Five of these hang a mower's sliding bumper from the body and let it move; that makes 100,000 a year. Each is held up against a fixed steel washer, 25 mm across, by a 3.9 mm screw from below. Take the washer's lower face as zero. The bumper's roof is 3 mm thick, lies just under the washer and has a slot there, 16.4 to 21.8 mm wide depending on the place. It must slide 6 mm and swing 1.2 degrees without falling off or jamming on grit. A rubber ring, 8 x 16 x 3 mm, has to sit in the slot as the end stop. In the worst case one mount takes the wheels' whole push of 137 N sideways through that ring.

The bumper rubs on this piece at every touch, so it is acetal, which slides well without grease and does not swell in rain. One small round shape with a 4.3 mm bore suits a two-plate mould.

An 8 mm sleeve carries the rubber ring. It is 3.6 mm long, so the 3 mm roof has 0.6 mm of play and grit does not lock it. Below it, a 25 mm flange carries the bumper. The widest slot is 21.8 mm, so the flange overlaps it by 1.6 mm a side while the bumper stands straight. A full swing shifts that slot by 2.7 mm, which leaves 4.3 mm on one side and none on the other; the bumper still hangs on, since a 25 mm flange cannot pass through the slot. A 20 mm flange would drop through.

The 137 N act about 2.1 mm below the washer. While the screw clamps the sleeve to the washer, the sleeve bends at only about 8 MPa at its top. If the clamp has crept away, the screw takes the push alone. It leaves the body above the 1.5 mm washer, so the lever is 3.6 mm and the moment 137 x 3.6 = 490 N mm; in its 2.8 mm core that gives about 230 MPa, which a steel screw bears. The flange is 2.6 mm thick, with a short foot under it for the screw's head.

CAD program (FreeCAD, mm):

```python
"""Bumper mount. Hangs under its washer, whose lower face is z = 0; its sleeve carries a rubber buffer, and its flange the bumper."""

import FreeCAD as App
import Part
from FreeCAD import Vector

CLEAR = 4.3
MOUNT_D = 25
MOUNT_SLEEVE = 8


def turned(profile):
    """A profile of corners (r, z), revolved about z."""
    points = [Vector(r, 0, z) for r, z in profile]
    face = Part.Face(Part.makePolygon(points + points[:1]))
    return face.revolve(Vector(0, 0, 0), Vector(0, 0, 1), 360)


r, sleeve_r = MOUNT_D / 2, MOUNT_SLEEVE / 2
mount = turned([(CLEAR / 2, 0), (sleeve_r - 0.3, 0), (sleeve_r, -0.3), (sleeve_r, -3.6), (r, -3.6), (r - 0.2, -6.2), (7.5, -6.2), (7, -7), (CLEAR / 2, -7)])

result = mount
Part.show(result)
```
